A focus knob on a microscope is pressed along its shaft against a wave washer, and this nut sets how hard, and so how stiffly the knob turns. The shaft ends in an M4 x 0.7 thread that stands 1 mm beyond the knob's outer face. The nut sits in a round recess in that face, 11.5 mm across and 4 mm deep, and bears on its floor. Pupils must not be able to undo it with their fingers, but a repair bench must with a hand tool. The load is only the washer's push, and the nut is in full view in humid rooms. With two knobs on each instrument, the need is 40,000 a year.

Fingers should find nothing to grip, so the nut is a plain disc, 11 mm across, that nearly fills the 11.5 mm recess. A pin spanner turns it by two 1.5 mm holes. They are 7.8 mm apart, which leaves 0.85 mm of wall outside them and 1.15 mm to the thread.

It is 4 mm high, so it finishes flush with the knob's face and has nearly six turns of M4 thread, ample for a washer's push.

It is turned from free-cutting brass C360 bar, tapped and drilled, with 0.3 mm chamfers on both edges. Tumbling takes off the burrs, and 8 µm of nickel gives a bright surface that stands handling.

The part in OpenSCAD (millimetres):

```openscad
// Knob nut.

$fn = 96;

EDGE = 0.3; // chamfer of turned edges
SHAFT_THREAD = 4;
KNOB_NUT_D = 11;
KNOB_NUT_T = 4;
KNOB_PIN_R = 3.9;
KNOB_PIN_D = 1.5;

d = KNOB_NUT_D;
height = KNOB_NUT_T;
thread = SHAFT_THREAD;
pin_r = KNOB_PIN_R;
pin_d = KNOB_PIN_D;

eps = 0.01;

module nut() {
    difference() {
        rotate_extrude()
            polygon([
                [0, 0],
                [d / 2 - EDGE, 0],
                [d / 2, EDGE],
                [d / 2, height - EDGE],
                [d / 2 - EDGE, height],
                [0, height]
            ]);
        translate([0, 0, -eps])
            cylinder(d = thread, h = height + 2 * eps);
        for (x = [pin_r, -pin_r])
            translate([x, 0, -eps])
                cylinder(d = pin_d, h = height + 2 * eps);
    }
}

nut();
```
